- Job: the piece under the thumb on each of a drone controller's two sticks.
- Datum: the stick's pivot, z along the lever; mm.
- Lever: steel, 3 across, with a straight knurl, 3.09 over its crests, up to z 17.8 and ending at z 18.3.
- Below: a domed cover on the same lever, with a flat 6.6 across at z 10.7.
- Motion: 25° each way on two axes. The case's opening, a square 17 wide with corners rounded by 5.8 up to z 8.2, widens above that; the tip must not touch it.
- Height: no more than z 27, so that the controller packs flat.
- Load: a thumb pushes sideways with up to 10 N, often with a damp skin, and must not slip.
- Quantity: 120,000 a year, fitted without loose fasteners.

A thumb that pushes sideways needs edges to hold on to. The tip ends in a crown, 8.6 mm across, with twelve teeth round a slightly domed middle. The gaps between them are 1 mm wide and a little over 1 mm deep.

It is moulded in ABS and parted at the crown's widest ring: one half forms the teeth, the other the stem and its bore.

The stem is 5.4 mm across at its foot and sits on the cover's flat. Tilted by 25°, its lower edge swings out to 10.7 sin 25° + 2.7 cos 25° = 7.0 mm, inside the opening's 8.5 mm. With both axes at full tilt it passes the rounded corner by 0.6 mm. A foot of 6.2 mm would pass it by only 0.1 mm. That is too little: one degree more of swing on each axis takes 0.35 mm, and the stem would then rub on the case. The slimmer foot leaves a wall of 1.2 mm round the lever.

The 3 mm bore has a lead-in and is pressed over the knurl, which holds it against turning and pull. It takes in the lever from z 10.7 to its end, 7.6 mm, so the sideways push is well supported. The top is at z 24.3.

CAD program (CadQuery, mm):

```python
"""Stick tip. About the gimbal's pivot."""

import math
import cadquery as cq

STICK_PIVOT = -5.3
STICK_TIP = 19
LEVER_D = 3
LEVER_TOP = 13
STEM_D = 5.4
CROWN_D = 8.6
CROWN_TEETH = 12


def lean(height, angle):
    return abs(height) * math.tan(math.radians(angle))


foot, top, r = 10.7, STICK_TIP - STICK_PIVOT, CROWN_D / 2

# the dome inside the crown falls by 1 from the axis to its rim
dome_r = ((r - 1.6) ** 2 + 1) / 2
half = math.atan(1 / (r - 1.6))
dome_mid = (dome_r * math.sin(half), top - 0.2 - dome_r * (1 - math.cos(half)))

tip = (
    cq.Workplane("XZ")
    .polyline([
        (0, top - 0.2), (0, LEVER_TOP - STICK_PIVOT + 2), (LEVER_D / 2 - 0.3, LEVER_TOP - STICK_PIVOT + 2), (LEVER_D / 2, LEVER_TOP - STICK_PIVOT),
        (LEVER_D / 2, foot + 0.3), (LEVER_D / 2 + 0.3, foot), (STEM_D / 2, foot), (STEM_D / 2 + 0.2, foot + 6), (r, top - 1.6), (r - 0.15, top), (r - 1.1, top), (r - 1.6, top - 1.2),
    ])
    .threePointArc(dome_mid, (0, top - 0.2))
    .close()
    .revolve(360, (0, 0), (0, 1))
)

# gaps between the crown's teeth, narrower toward the bottom
inset = lean(1.4, 8)
gap = (
    cq.Workplane("XY", origin=(r - 0.25, 0, top - 1.3))
    .rect(2.5 - 2 * inset, 1 - 2 * inset)
    .workplane(offset=1.4)
    .rect(2.5, 1)
    .loft(ruled=True)
)
for k in range(CROWN_TEETH):
    tip = tip.cut(gap.rotate((0, 0, 0), (0, 0, 1), 360 * k / CROWN_TEETH))

result = tip
```
